Link the guide, ball nut and load face of an enclosed axis. Lengths are from the slide's centre, heights from the axis's base.
- Guide block: 27 wide, top at 19.2, M3 threads at ±10, ±10.
- Nut: M18 × 1 nose 8 long, shoulder at −36, axis height 27.9; a 10 mm screw passes through. End stop met at +33.
- Profile: cavity 37 wide from 17 to 33.5; slot 14.4 wide from 42, recess 27.6 wide from 44.4; top at 45.
- A band 27 wide arches over the slot, underside 49.6 at the crest, on two pegged shoes seated at 46.9.
- Load face at 54: four M4 at 42 × 34, two 4 H8 holes 34 apart. Side flag: two M2 at 24, height 48.
- A cap screws on at (−8.4, 17.6) and (8.4, −17.6), height 51.5.
- Magnets 5 × 3 face out at ±17.6, height 24.5.
- Loads: 100 N thrust, 600 N vertical, 300 N sideways at height 11.2, 5.5 N m roll, 4.7 pitch and yaw.
- 6,000 yearly.

The band splits the part: the load face lies beside and above it, the guide below. A neck rises through the slot to a cross plate under the band, and two bars outside the band carry the load face. This ribbed shape is die-cast in A380; the block seat, pads, nut seat and holes are machined.

The neck is 13.2 mm wide and 33 mm long, with a 3 mm web and three ribs. 300 N at height 11.2 bends its top with 9,840 N mm, about 43 MPa over 230 mm³. Corners of 1.5 mm and blends of 0.7 mm ease the peaks, which still need a test.

The cross plate follows the band 0.45 mm below it, so only the shoes touch the band from below. Its underside dips into the band's recess, clears the profile by 0.53 mm and runs into the bars as a haunch.

A tube round the screw joins the nut's boss to the stop collar. Four wells give access to the block's screws. Two of them are 7 mm wide at the top, the others 6 mm, so each shoe fits one way only.

The part in build123d (millimetres):

```python
"""Slide."""

import math
from build123d import *

AXIS_Z = 27.9  # ball screw above the base
DRAFT = 1  # outer faces of castings and mouldings, degrees
CORE_DRAFT = 3  # faces that shrink on to the die
CAST_R = 0.7  # inside corners of castings
EDGE = 0.3
TAP_MOUTH = 0.15  # tapped holes are countersunk so far beyond the thread
SENSOR_Z = 24.5
SLOT_W = 14.4
RAIL_Z, SEAT_PLAY = 6.2, 0.1  # milled seats of rail and block: each is pushed against the flank at -y, and the play lies at +y
M2 = (2, 0.4)
M2_5 = (2.5, 0.45)
M4 = (4, 0.7)
NUT_THREAD = (18, 1)
M3_CLEAR = 3.4
DRILL_POINT = 118
BLOCK_H = 13
BLOCK_W = 27
BLOCK_PITCH = 20
BLOCK_TOP = RAIL_Z + BLOCK_H
BLOCK_SCREWS = [(a * BLOCK_PITCH / 2, b * BLOCK_PITCH / 2) for a in (-1, 1) for b in (-1, 1)]
SLIDE_TOP, SLIDE_L, SLIDE_W = 54, 67.5, 43.5
PAD_PITCH, PAD_ROWS = 42, 34  # load face: four M4 at 42 x 34, and two pin holes 4 H8
PAD_HOLES = [(a * PAD_PITCH / 2, b * PAD_ROWS / 2) for a in (-1, 1) for b in (-1, 1)]
DOWEL_D, DOWEL_DEPTH, DOWEL_DRILL, DOWEL_DRILL_DEPTH = 4, 3.1, 3.8, 3.8  # their mouths have a lead-in
DOWELS = [(0, -PAD_ROWS / 2), (0, PAD_ROWS / 2)]
BAR_L, BAR_W, BAR_Y, BAR_R = 52.3, 5.8, 17.05, 0.6  # the two bars that end in the pads, at their roots
CAP_SCREWS = [(-8.4, 17.6), (8.4, -17.6)]
BRIDGE_L = 7.8  # gap between the pads, where the cap is screwed on
FLAG_L, FLAG_TOP, FLAG_PITCH, FLAG_Z, FLAG_R = 28, 50, 24, 48, 0.8  # seat of the switch flag: two M2 at 24
FLAG_TAP, FLAG_DRILL = 4, 5.2
HEAD_Z, PLATE_L = 45.6, 39  # cross plate under the band; its ends fall with the band
KEEL_Z, KEEL_W = 44.8, 25.6  # its underside dips into the band's recess
HAUNCH_Z = 45.3  # from the keel it runs on into the bars as a haunch
CROWN_L, CROWN_GAP, SHOE_Z = 11.6, 0.45, 46.9  # its middle rises to this gap under the band; the deflectors sit on both sides
NECK_L, NECK_W, NECK_TOP, RIB_T, WEB_T, WINDOW_R = 33, SLOT_W - 1.2, 44, 3, 3, 1.5
NECK_R = 1.5  # its upright corners
FOOT_W, FOOT_LOW, FOOT_TOP, BLOCK_SEAT_MOUTH = 30.4, 17.8, 23.2, 18.35
TUBE_D, TUBE_BORE = 16.4, 11.2
NUT_FACE, NUT_BOSS_D, NUT_BOSS_L = 36, 24, 12
STOP_FACE, STOP_D, STOP_L, COLLAR_CONE = 33, 21, 2.5, 0.7
NUT_TAP, NUT_CORE = 9.5, 11
WELL_D, WELL_Z = 6, 22.2  # ways to the block's screws
KEY_WELL_D, KEY_WELLS = 7, BLOCK_SCREWS[::3]  # two are wider through the plate, so a deflector goes in one way only
MAGNET_D, MAGNET_H, MAGNET_PLAY, MAGNET_Y, MAGNET_BOSS_D, MAGNET_CORE_D = 5, 3, 0.2, 17.6, 8.8, 3.2
BAND_R, BAND_ANGLE, CREST_Z, CREST_L = 60, 14, 49.6, 2
CAP_WALL = 1.5
CAP_MID_TOP = 53
UP = (Align.CENTER, Align.CENTER, Align.MIN)
DOWN = (Align.CENTER, Align.CENTER, Align.MAX)


def tan(degrees):
    return math.tan(math.radians(degrees))


def core_d(thread):
    return thread[0] - thread[1]


def across(x, way=1):
    """The plane square to the axis at x, with y and z as its coordinates; way -1 looks back along the axis and mirrors y."""
    return Plane((x, 0, 0), x_dir=(0, way, 0), z_dir=(way, 0, 0))


def turned(outline, axis=Axis.Z):
    """A body of revolution: (radius, z) about z, or (x, radius) about x."""
    with BuildPart(mode=Mode.PRIVATE) as body:
        with BuildSketch(Plane.XZ):
            Polygon(*outline, align=None)
        revolve(axis=axis)
    return body.part


def on_axis(outline):
    """A body of revolution about the ball screw's axis, from (x, radius)."""
    return turned(outline, Axis.X).moved(Location((0, 0, AXIS_Z)))


def blind_hole(d, depth, drill, drill_depth, mouth=TAP_MOUTH):
    """A tapped or reamed hole down from z = 0, with its countersunk mouth, and the drilled hole and its point under it."""
    point = drill / 2 / tan(DRILL_POINT / 2)
    return turned([(0, 0), (d / 2 + mouth, 0), (d / 2, -mouth), (d / 2, -depth), (drill / 2, -depth), (drill / 2, -drill_depth), (0, -drill_depth - point)])


def open_hole(d, depth, mouth=TAP_MOUTH):
    """A hole down from z = 0, with its countersunk mouth."""
    return turned([(0, 0), (d / 2 + mouth, 0), (d / 2, -mouth), (d / 2, -depth), (0, -depth)])


def on_crest(angle, above=0.0):
    """(x, z) on the bend that leaves the crest, so far above the band's underside."""
    a = math.radians(angle)
    return CREST_L / 2 + (BAND_R + above) * math.sin(a), CREST_Z - BAND_R + (BAND_R + above) * math.cos(a)


ROOF_Z = CAP_MID_TOP - CAP_WALL


def under_head(reach):
    """All below the underside of the slide's head, which rises from the keel toward both sides by the draft."""
    keel, step = KEEL_W / 2, KEEL_W / 2 + HAUNCH_Z - KEEL_Z
    with BuildPart(mode=Mode.PRIVATE) as room:
        with BuildSketch(across(0)):
            Polygon((0, -reach), (reach, -reach), *[(y, z + y * tan(DRAFT)) for y, z in ((reach, HEAD_Z), (BAR_Y, HEAD_Z), (step, HAUNCH_Z), (keel, KEEL_Z), (0, KEEL_Z))], align=None)
            mirror(about=Plane.YZ)
        extrude(amount=reach, both=True)
    return room.part


def slide_casting(stock=0.0):
    """The slide as cast, with stock on the pads and on the nut's face."""
    with BuildPart(mode=Mode.PRIVATE) as head:
        with BuildSketch(Plane.XY.offset(HEAD_Z)):  # bars
            with Locations((0, -BAR_Y), (0, BAR_Y)):
                RectangleRounded(BAR_L, BAR_W, BAR_R)
        extrude(amount=SLIDE_TOP + stock - HEAD_Z, taper=DRAFT)
        with BuildSketch(Plane.XY.offset(ROOF_Z)):  # gaps for the cap's bridges
            with Locations(*CAP_SCREWS):
                Rectangle(BRIDGE_L, 2 * BAR_W)
        extrude(amount=SLIDE_TOP + stock - ROOF_Z, taper=-CORE_DRAFT, mode=Mode.SUBTRACT)
        with BuildSketch(Plane.XZ):  # cross plate: a crown between the seats of the deflectors, and a ramp beyond each
            with BuildLine():
                angle = math.degrees(math.asin((CROWN_L - CREST_L) / 2 / BAND_R))
                crown = [on_crest(k * angle / 2, -CROWN_GAP) for k in (0, 1, 2)]
                (x, z), tip = on_crest(BAND_ANGLE, -CROWN_GAP), PLATE_L / 2 - 0.1
                ramp = [(x + (z - SHOE_Z) / tan(BAND_ANGLE), SHOE_Z), (tip, z - (tip - x) * tan(BAND_ANGLE))]
                ThreePointArc(*crown)
                Polyline(crown[-1], (CROWN_L / 2 + 0.1, SHOE_Z), *ramp, (PLATE_L / 2, KEEL_Z), (0, KEEL_Z), (0, crown[0][1]), crown[0])
            make_face()
            mirror(about=Plane.YZ)
        extrude(amount=BAR_Y, both=True)
        roots = [e for e in head.edges() if abs(abs(e.center().Y) - BAR_Y + BAR_W / 2) < 0.1 and ramp[1][1] < e.center().Z < SHOE_Z + 0.1]
        fillet(roots, CAST_R)  # seats and ramps blend into the bars
        with BuildSketch(Plane.XY.offset(HEAD_Z)):  # flag seats
            with Locations((0, BAR_Y / 2 + SLIDE_W / 4), (0, -BAR_Y / 2 - SLIDE_W / 4)):
                Rectangle(FLAG_L, SLIDE_W / 2 - BAR_Y)
        extrude(amount=FLAG_TOP - HEAD_Z, taper=DRAFT)
        fillet([e for e in head.edges().filter_by(Axis.Y) if abs(e.center().Z - FLAG_TOP) < 1e-6], FLAG_R)
        add(under_head(SLIDE_L), mode=Mode.SUBTRACT)
    window_l = (NECK_L - 3 * RIB_T) / 2
    boss, stop = NUT_BOSS_L - NUT_FACE, STOP_FACE - STOP_L
    with BuildPart(mode=Mode.PRIVATE) as windows:  # they leave a web and three ribs
        with BuildSketch(Plane.XZ.offset(WEB_T / 2)):
            with Locations(*[(way * (RIB_T + window_l) / 2, NECK_TOP) for way in (-1, 1)]):
                RectangleRounded(window_l, NECK_TOP - BLOCK_TOP, WINDOW_R, align=(Align.CENTER, Align.MAX))
        extrude(amount=NECK_W / 2, taper=-CORE_DRAFT)
        fillet(windows.edges().group_by(Axis.Y)[-1], CAST_R)
        mirror(about=Plane.XZ)
    with BuildPart(mode=Mode.PRIVATE) as slide:
        with BuildSketch(Plane.XZ):  # neck
            with Locations((0, BLOCK_TOP + 1)):
                Rectangle(NECK_L, KEEL_Z - BLOCK_TOP, align=(Align.CENTER, Align.MIN))
        extrude(amount=NECK_W / 2, both=True, taper=DRAFT)
        fillet([e for e in slide.edges().filter_by(Axis.Z) if abs(e.center().Y) > WEB_T], NECK_R)
        add(head.part)
        roots = [e for e in slide.edges() if KEEL_Z < e.center().Z < HAUNCH_Z and abs(e.center().X) < NECK_L / 2 and abs(e.center().Y) < SLOT_W / 2]
        fillet(roots, CAST_R)  # the neck blends into the keel
        add(windows.part, mode=Mode.SUBTRACT)
        with BuildSketch(Plane.XZ):  # foot
            with Locations((0, FOOT_LOW)):
                RectangleRounded(NECK_L + 1, FOOT_TOP - FOOT_LOW, 1, align=(Align.CENTER, Align.MIN))
        extrude(amount=FOOT_W / 2, both=True, taper=DRAFT)
        with BuildSketch(Plane.XZ):  # gussets toward the nut and the stop
            tube_top = AXIS_Z + TUBE_D / 2 - 1
            Polygon((boss - 1, tube_top), (stop + 1, tube_top), (stop + 1, AXIS_Z + STOP_D / 2 - 1), (NECK_L / 2 - 1, NECK_TOP),
                    (1 - NECK_L / 2, NECK_TOP), (boss - 1, AXIS_Z + NUT_BOSS_D / 2 - 1), align=None)
        extrude(amount=WEB_T / 2, both=True, taper=CORE_DRAFT)
        with BuildSketch(Plane.XZ):  # tube round the screw, with the nut's boss and the stop collar
            with Locations((0, AXIS_Z)):
                Polygon((-NUT_FACE - stock, 0), (-NUT_FACE - stock, NUT_BOSS_D / 2), (boss, NUT_BOSS_D / 2), (boss + COLLAR_CONE, TUBE_D / 2),
                        (stop - COLLAR_CONE, TUBE_D / 2), (stop, STOP_D / 2), (STOP_FACE, STOP_D / 2), (STOP_FACE, 0), align=None)
            fillet(vertices().group_by(Axis.Y)[1], CAST_R)
        revolve(axis=Axis((0, 0, AXIS_Z), (1, 0, 0)))
        with BuildSketch(across(boss)):  # the web blends into the tube
            with Locations((0, AXIS_Z)):
                Circle(TUBE_D / 2)
                Rectangle(WEB_T, TUBE_D / 2 + 1, align=(Align.CENTER, Align.MIN))
            fillet([v for v in vertices() if abs(v.Y - AXIS_Z - TUBE_D / 2) < 0.5], CAST_R)
        extrude(amount=stop - boss)
        with BuildSketch(Plane.XZ):  # arms that carry the magnets out to the sensor grooves
            with Locations((0, SENSOR_Z)):
                Circle(MAGNET_BOSS_D / 2)
        extrude(amount=MAGNET_Y, both=True, taper=DRAFT)
        seat, core = (MAGNET_D + MAGNET_PLAY) / 2, MAGNET_CORE_D / 2
        for side in (1, -1):
            with Locations(Location((0, 0, SENSOR_Z), (-90 * side, 0, 0))):
                add(turned([(0, TUBE_D / 2), (core - EDGE, TUBE_D / 2), (core, MAGNET_Y - MAGNET_H), (seat, MAGNET_Y - MAGNET_H),
                            (seat + MAGNET_H * tan(DRAFT), MAGNET_Y), (0, MAGNET_Y)]), mode=Mode.SUBTRACT)
        add(on_axis([(-NUT_FACE - 1, 0), (-NUT_FACE - 1, TUBE_BORE / 2 + (NUT_FACE + 1) * tan(DRAFT)), (0, TUBE_BORE / 2),
                     (STOP_FACE, TUBE_BORE / 2 + STOP_FACE * tan(DRAFT)), (STOP_FACE, 0)]), mode=Mode.SUBTRACT)
    return slide.part


with BuildPart() as slide:
    add(slide_casting())
    with BuildSketch(across(0)):  # seat of the guide block, between two shoulders with lead-ins
        near, far, mouth = -BLOCK_W / 2, BLOCK_W / 2 + SEAT_PLAY, BLOCK_SEAT_MOUTH
        Polygon((near - 1, mouth - 1), (far + 1, mouth - 1), (far, mouth), (far, BLOCK_TOP), (near, BLOCK_TOP), (near, mouth), align=None)
    extrude(amount=NECK_L / 2 + 1, both=True, mode=Mode.SUBTRACT)
    with Locations(*[(x, y, SHOE_Z) for x, y in BLOCK_SCREWS]):
        add(open_hole(WELL_D, SHOE_Z - WELL_Z, EDGE), mode=Mode.SUBTRACT)
        Cylinder(M3_CLEAR / 2, SHOE_Z - BLOCK_TOP, align=DOWN, mode=Mode.SUBTRACT)
    with Locations(*[(x, y, SHOE_Z) for x, y in KEY_WELLS]):
        add(open_hole(KEY_WELL_D, SHOE_Z - NECK_TOP, EDGE), mode=Mode.SUBTRACT)
        Cylinder(KEY_WELL_D / 2 + EDGE, CAST_R, align=UP, mode=Mode.SUBTRACT)  # the lead-in runs out through the plate's blend
    major, core = NUT_THREAD[0] / 2, core_d(NUT_THREAD) / 2
    add(on_axis([(-NUT_FACE, 0), (-NUT_FACE, major + EDGE), (EDGE - NUT_FACE, major), (NUT_TAP - NUT_FACE, major), (NUT_TAP - NUT_FACE, core),
                 (NUT_CORE - NUT_FACE, core), (NUT_CORE - NUT_FACE, 0)]), mode=Mode.SUBTRACT)
    for thread, holes, top in ((M4, PAD_HOLES, SLIDE_TOP), (M2_5, CAP_SCREWS, ROOF_Z)):
        with Locations(*[(x, y, top) for x, y in holes]):
            add(open_hole(thread[0], top - HEAD_Z), mode=Mode.SUBTRACT)
    with Locations(*[(x, y, SLIDE_TOP) for x, y in DOWELS]):
        add(blind_hole(DOWEL_D, DOWEL_DEPTH, DOWEL_DRILL, DOWEL_DRILL_DEPTH, EDGE), mode=Mode.SUBTRACT)
    with Locations(*[Location((way * FLAG_PITCH / 2, side * SLIDE_W / 2, FLAG_Z), (-90 * side, 0, 0)) for way in (-1, 1) for side in (-1, 1)]):
        add(blind_hole(M2[0], FLAG_TAP, core_d(M2), FLAG_DRILL), mode=Mode.SUBTRACT)

result = slide.part
```
